This piece carries the two claws of one jaw in a robot's pipe gripper, and is driven along a screw. Datum: the screw's axis, x across, y forward, z along the screw from the claw roots' middle, in mm. A bronze nut, body 28 diameter and 30 long, enters from the outer face; its 48 flange takes four M5 screws on a 38 circle at 45°. Bushes, 22 outside and 40 long, are pressed in at x ±42 and may stand out at the outer face. The claws, 12 thick and 48 × 30 at their root, lie against x ±60. Each has M6 × 25 screws at (y, z) = (−17, 7) and (17, −7), and 6 mm dowels, 24 long, at (−17, −7) and (17, 7). The jaw closes with 700 N, 132 ahead of the screw. Four are made a year.

The closing force tries to tip the jaw with 700 N × 132 mm = 92 N·m, and the two bushes must share that without binding. Their bores and the nut's are therefore finished in one set-up, in a block of 6061-T6 milled to 120 × 48 × 30 mm. The block matches the claws' root, and the nut's body fills its full 30 mm.

Between the nut's bore and a bush 17 mm of metal remain. The claws' threads and dowel holes enter from the ends, 17 mm off the middle, and pass beside the bush bores with 3 mm of wall.

The M6 threads are 15 mm deep for the 13 mm of screw beyond the claw. The dowel holes are drilled and reamed with the claws screwed on, so the claws' own hole errors do not matter.

The part in FreeCAD (millimetres):

```python
"""Carriage."""

import math
import FreeCAD as App
import Part
from FreeCAD import Vector

COARSE = {3: 0.5, 4: 0.7, 5: 0.8, 6: 1, 8: 1.25, 10: 1.5, 12: 1.75, 16: 2}
TAP_DRILL = {3: 2.5, 4: 3.3, 5: 4.2, 6: 5, 8: 6.8, 12: 10.2, 16: 14}
LEAD_IN = 0.5
DOWEL_D = 6
DOWEL_TIGHT = 0.03
NUT_D = 28
NUT_PCD = 38
DIAGONALS = (45, 135, 225, 315)
GUIDE_X = 42
GUIDE_BUSH_D = 22
CARRIAGE = (120, 48, 30)
CLAW_SCREWS, CLAW_DOWELS, CLAW_DOWEL_L = [(-17, 7), (17, -7)], [(-17, -7), (17, 7)], 24  # the dowel holes are reamed through claw and carriage together
CLAW_T = 12
UP = Vector(0, 0, 1)


def polar(r, angle):
    return r * math.cos(math.radians(angle)), r * math.sin(math.radians(angle))


def bore(part, at, way, d, depth):
    """A flat-bottomed hole into the face at the given point, whose outward normal is way."""
    return part.cut(Part.makeCylinder(d / 2, depth, at, -way))


def tapped(part, at, way, m, depth):
    """A blind thread, drilled three pitches deeper."""
    part = bore(part, at, way, m, depth)
    return bore(part, at, way, TAP_DRILL[m], depth + 3 * COARSE[m])


def seat(part, at, way, d, depth):
    """A bore with a lead-in."""
    part = bore(part, at, way, d, depth)
    return part.cut(Part.makeCone(d / 2 + LEAD_IN, d / 2, LEAD_IN, at, -way))


NUT_HOLES = [polar(NUT_PCD / 2, angle) for angle in DIAGONALS]
CARRIAGE_THREADS, CARRIAGE_DOWELS = (
    [(Vector(i * CARRIAGE[0] / 2, y, z), Vector(i, 0, 0)) for i in (-1, 1) for y, z in holes]
    for holes in (CLAW_SCREWS, CLAW_DOWELS)
)
CLAW_DOWEL_IN = CLAW_DOWEL_L - CLAW_T

length, width, height = CARRIAGE
top = height / 2
carriage = Part.makeBox(length, width, height, Vector(-length / 2, -width / 2, -height / 2))

carriage = seat(carriage, Vector(0, 0, top), UP, NUT_D, height)
for x in (-GUIDE_X, GUIDE_X):
    carriage = seat(carriage, Vector(x, 0, top), UP, GUIDE_BUSH_D, height)
for x, y in NUT_HOLES:
    carriage = tapped(carriage, Vector(x, y, top), UP, 5, 12)
for at, way in CARRIAGE_THREADS:
    carriage = tapped(carriage, at, way, 6, 15)
for at, way in CARRIAGE_DOWELS:
    carriage = bore(carriage, at, way, DOWEL_D - DOWEL_TIGHT, CLAW_DOWEL_IN + 3)

result = carriage
Part.show(result)
```
